At the tail of a lifting AGV, a cross beam with two casters rocks on a pin. Two identical plates hold the pin, one on each side of the beam's hub. Design that plate. Heights are above the floor, widths from the machine's centre line.

- Pivot pin: 25 mm, on the centre line, 160 mm high, in line through both plates.
- Stop pin: 16 mm, 95 mm to one side at the same height.
- Room: under a steel deck whose underside is 280 mm high, between two steel webs 240 mm apart. At the outer plate the webs reach down only to 206 mm.
- A small retaining plate for the pivot pin is held by two M6 screws, 40 mm apart and 20 mm above the pin's axis.
- Worst load: 6 kN upwards from the pin.
- 400 a year.

The pin pushes up, so the metal above it does the work. I cut the cheek by laser from 9.53 mm S355, 240 mm wide to fill the gap between the webs, and weld it to both. The load also presses its top edge against the deck. It ends at 134 mm, which leaves 13.5 mm under the pin hole.

On a 25 mm pin, 6 kN is 25 MPa of bearing pressure. A slot of 170 x 46 mm above the pin saves 0.55 kg. The strip left between slot and pin is 36 mm deep. Taken as a simple beam over the slot's length, it sees about 120 MPa, a third of the yield stress.

Both pin holes are reamed in line in the welded frame, because welding would pull finished holes out of line. The two M6 threads are in every cheek, though only the outer one uses them, so one shape serves both places.

The part in CadQuery (millimetres):

```python
"""Beam cheek."""

import cadquery as cq

WALL_T = 9.53
BAND_Z = 280
BEAM_Z = 160
PIVOT_D = 25
KEEPER_SCREWS = [(-20, 20), (20, 20)]
BEAM_STOP_ARM = 95
BEAM_STOP_PIN_D = 16
CHEEK_HALF_W = 120
CHEEK_Z = 134


result = (
    cq.Workplane("XY")
    .center(0, (CHEEK_Z + BAND_Z) / 2)
    .rect(2 * CHEEK_HALF_W, BAND_Z - CHEEK_Z)
    .extrude(WALL_T)
    .faces(">Z")
    .workplane(origin=(0, 0, 0))
    .pushPoints([(0, 232)])
    .slot2D(170, 46)
    .cutThruAll()
    .pushPoints([(0, BEAM_Z)])
    .hole(PIVOT_D)
    .pushPoints([(u, BEAM_Z + v) for u, v in KEEPER_SCREWS])
    .hole(6)
    .pushPoints([(BEAM_STOP_ARM, BEAM_Z)])
    .hole(BEAM_STOP_PIN_D)
)
```
